Each drive wheel of our mobile robot hangs on an axle that sits in a slot, open downward, in an aluminium rocker. We need the piece that closes the slot, holds the axle up and keeps it from turning. With it off, the wheel must drop out.

All sizes are from the axle's centre. The axle is 16 mm thick, with a flat on its underside 7 mm below centre, 7.7 mm wide and 24 long. The rocker is 24 mm wide. Its lower faces lie 6.8 mm below centre and have an M6 thread 15 mm fore and aft, at mid-width. Each screw is tightened to 8 kN. The wheel's torque reaches 22 N m.

Room: 30 mm fore and aft, 30 mm below centre. The floors are mopped. We need 200 a year.

The axle must be clamped by its flat, so the cap is a plain bar with a flat top. The rocker's faces stand 0.2 mm higher than the flat. The cap therefore never touches them, and the full 16 kN lands on the axle. To turn, the axle would have to push the cap down with a lever of 3.85 mm, half the flat's width: 16 kN × 3.85 mm = 62 N m, against 22.

That clamping bends the cap. From the flat's edge to a screw is 11.15 mm, so 8 kN gives 89 N m. A section of 20 by 12 mm (480 mm³) sees 186 MPa, which C45 bears.

It is sawn 44 mm long from bright flat bar, whose drawn face serves as the clamping face. Two 6.6 mm holes are drilled in a jig. Tumbling takes off the burrs, and zinc protects it from the mop.

The part in CadQuery (millimetres):

```python
"""Axle cap. Bears on the axle's flat; with it off, the wheel drops out.

z = 0 is the floor; the axle's centre is at z = 85, and x runs along the axle.
"""

import cadquery as cq

CLEAR = {2: 2.4, 2.5: 2.9, 3: 3.4, 4: 4.5, 5: 5.5, 6: 6.6, 8: 9}
WHEEL_R = 85
AXLE_FLAT = 7
AXLE_LUG = 22
AXLE_CAP = 12
AXLE_SCREWS = ((0, 15), (0, -15))

top = WHEEL_R - AXLE_FLAT
cap = (
    cq.Workplane("XY", origin=(0, 0, top - AXLE_CAP))
    .box(20, 2 * AXLE_LUG, AXLE_CAP, centered=(True, True, False))
    .faces(">Z")
    .workplane(origin=(0, 0, top))
    .pushPoints(AXLE_SCREWS)
    .hole(CLEAR[6])
)

result = cap
```
